A 120 mm square fan draws air from a refrigerator's storage space and blows it through the wall it is mounted on. It needs a cover that keeps fingers and bottles away from the blades but lets the air in.

Datum: the fan's axis, on the front face of that wall (the air guide).

- The fan's front is 26.5 mm out. Its open ring is 116 outside, 42 inside.
- Four fixing posts for 4.2 mm screws stand at x ±217, 58 above and 60 below the axis. Their seats lie 2 mm behind the face, beyond the guide's edges.
- Two lead sleeves come down from the ceiling at x 0 and 100, 11 mm out, ending 95 above the axis.
- Room: 452 wide, from 96 above to 135 below, 120 out.

The air is at 3 to 16 °C and damp, and the cover is wiped with 70% ethanol. Knocks from bottles reach 30 N. We build 3,000 a year.

The cover is a box with many slots and fixings, so it is moulded in ABS with 2.5 mm walls and 1 degree of draft. ABS takes the wiping, though not ketone spills. The full walls take the knocks, and so do the bars between the slots, with a rib behind each.

The body is 448 x 186 mm and 113 deep, with a shallower skirt below. The front slopes back by 25 mm toward each end.

Air enters by 38 slots, 3.5 mm wide and 174 tall. Their area, less the ties that cross them, is about 22,700 mm², 2.5 times the fan's open ring, so they throttle it little. No finger fits through as long as the bars stay straight.

Plain bars would not. Each bar is 4.5 mm wide and 2.5 mm thick and spans 174 mm: 30 N from a bottle's neck on the middle of a plain one would give about 140 MPa even with its ends held fast, and ABS yields near 40 MPa. A side push of about 8 N on each of two plain bars would open their slot to 12 mm, enough for a finger; each would meet its neighbour after 3.5 mm and bend that too. So an upright rib, 1.5 mm thick and 12 mm deep, stands behind each bar and beside each end slot, from the top wall to the bottom wall; this brings the stress down to about 25 MPa, even with the ends free to turn. At one and two thirds of the height, level ties 1.5 mm thick and 11 mm deep join the ribs: even 20 N on each of two bars then opens their slot to no more than 7 mm. At 0.6 of the wall's thickness, the ribs leave little sink on the front. Ribs and ties also run in the direction of mould opening.

Each screw sits at the bottom of a tunnel open to the front, so a driver reaches it directly. A 2 mm pad behind each fixing tab reaches back to the post. Two notches in the top edge let the sleeves' leads pass. Slots, tunnels and notches all run in the direction of mould opening, so the tool needs no slides.

The part in CadQuery (millimetres):

```python
"""Fan housing.

The origin lies on the air guide's front face, 1 mm below the fan's axis; x runs to the right, y up and z out from the guide.
Sizes named _Y and _Z are places in the refrigerator: depth from its front and height above the floor.
"""

import math
import cadquery as cq

SIDES = (-1, 1)
DRAFT, WALL = 1, 2.5  # of the mouldings
GUIDE_Y = 508
GUIDE_T = 2
HOUSING_W, HOUSING_H, HOUSING_D, HOUSING_Z, SKIRT_Z = 448, 186, 113, 1659, 1533
SLOT_X, SLOT_PITCH, SLOTS = 47, 8, 19
RIB_T, RIB_D, TIE_Y = 1.5, 12, 29  # ribs behind the bars between the slots; height of their ties
HOUSING_SCREWS = [(s * 217, HOUSING_Z + k * 59) for s in SIDES for k in SIDES]
SLEEVE_Y = 497
SLEEVE_X = (0, 100)


def block(w, d, h, at=(0, 0, 0), r=0, draft=DRAFT):
    """A drafted block that stands on at and narrows away from it; a negative h hangs down."""
    profile = cq.Sketch().rect(w, d)
    if r:
        profile = profile.vertices().fillet(r).reset()
    plane = cq.Plane(at, (1, 0, 0), (0, 0, h))
    return cq.Workplane(plane).placeSketch(profile).extrude(abs(h), taper=draft)


def peg(d, h, at=(0, 0, 0), draft=DRAFT):
    """The same, round."""
    top = d / 2 - abs(h) * math.tan(math.radians(draft))
    return cq.Workplane(obj=cq.Solid.makeCone(d / 2, top, abs(h), cq.Vector(*at), cq.Vector(0, 0, h)))


def housing_form(t):
    """The fan housing's outside, less t: a bowed box over a shallower skirt, with a tunnel at each screw."""
    x, high, low = HOUSING_W / 2, HOUSING_D - t, SKIRT_Z - HOUSING_Z
    form = block(HOUSING_W - 2 * t, HOUSING_H - 2 * t, high, r=12 - t)
    for s in SIDES:
        form = form.cut(
            cq.Workplane("XZ")
            .polyline([(s * 42, high), (s * x, high), (s * x, high - 25)])
            .close()
            .extrude(HOUSING_H, both=True)
        )
    form = form.union(block(420 - 2 * t, 50 - 2 * t, 68 - t, (0, low + 25, 0), 6 - t))
    for sx, sz in HOUSING_SCREWS:
        form = form.cut(block(30 + 2 * t, 14 + 2 * t, -92, (math.copysign(x, sx), sz - HOUSING_Z, 92), 6 + t))
    return form


def rib(plane, x, start, length, deep):
    """A drafted rib behind the sloping front at x, rooted 1 mm in it; it runs from start (x, y) along the plane's normal."""
    z = HOUSING_D - WALL + 1 - 25 * (abs(x) - 42) / (HOUSING_W / 2 - 42)
    root, high = RIB_T / 2, deep + 1
    tip = root - high * math.tan(math.radians(DRAFT))
    section = [(-root, 0), (root, 0), (tip, -high), (-tip, -high)]
    return cq.Workplane(plane, origin=(*start, z)).polyline(section).close().extrude(length)


housing = housing_form(0).cut(housing_form(WALL))
for x in SLEEVE_X:
    housing = housing.cut(block(16, 12, GUIDE_Y - SLEEVE_Y + 8, (x, HOUSING_H / 2, 0)))

slots = (
    cq.Workplane("XY", origin=(0, 0, 80))
    .pushPoints([(s * (SLOT_X + k * SLOT_PITCH), 0) for s in SIDES for k in range(SLOTS)])
    .rect(3.5, HOUSING_H - 12)
    .extrude(40)
)
housing = housing.cut(slots)

ribs = cq.Workplane()
for s in SIDES:
    for k in range(SLOTS + 1):  # one behind each bar, and one beside each end slot
        x = s * (SLOT_X + (k - 0.5) * SLOT_PITCH)
        ribs.add(rib("XZ", x, (x, HOUSING_H / 2 - 3), HOUSING_H - 6, RIB_D))
    for k in range(SLOTS):  # ties cross each slot from rib to rib
        x = s * (SLOT_X + k * SLOT_PITCH)
        for y in (-TIE_Y, TIE_Y):
            ribs.add(rib("YZ", x, (x - SLOT_PITCH / 2 + 0.1, y), SLOT_PITCH - 0.2, RIB_D - 1))
housing = housing.union(ribs)

for x, z in HOUSING_SCREWS:
    housing = (
        housing.union(block(14, 13, WALL, (x, z - HOUSING_Z, 0)))
        .union(peg(10, -GUIDE_T, (x, z - HOUSING_Z, 0)))
        .cut(peg(4.7, 5, (x, z - HOUSING_Z, -GUIDE_T)))
    )

result = housing
```
